A rod seal, 12 x 18 x 5 mm, sits in an open recess at the outer end of a damper's seal head, and something must keep it there against oil at up to 9 MPa. The seal head fills a 28 mm bore and is held by a standard internal retaining ring for that bore, which, its lugs apart, reaches inward only to about 12.3 mm radius; the ring's groove can be placed to suit up to 2 mm of thickness between ring and seal head. A 12 mm rod slides through the middle and mustn't be touched, and 30,000 pieces are needed a year.

The retaining ring stops at 12.3 mm radius and the seal ends at 9 mm, so the ring alone can't hold the seal. A flat washer bridges the gap.

Oil pushes the seal outward with 9 MPa × 141 mm² = 1,270 N, acting about 4.6 mm inside the ring's edge. That turns the washer's section with 1,270 × 4.6 / 2π = 930 N mm. A section 7.65 mm wide and 1.5 mm thick sees about 320 MPa on average, and roughly 500 MPa at the hole. Hardened spring steel bears this with margin; mild steel would dish.

The outside is 27.8 mm, a free fit in the bore. The 12.5 mm hole clears the rod by 0.25 mm all round and still backs nearly the whole seal. A plain ring of one thickness is blanked from strip in one stroke.

The model, in FreeCAD:

```python
"""Retainer."""

import FreeCAD as App
import Part
from FreeCAD import Vector

GUIDE_BORE = 28
RETAINER_T = 1.5
ROD_CLEAR = 12.5

d = GUIDE_BORE - 0.2
t = RETAINER_T
hole = ROD_CLEAR

washer = Part.makeCylinder(d / 2, t).cut(Part.makeCylinder(hole / 2, t))

result = washer
Part.show(result)
```
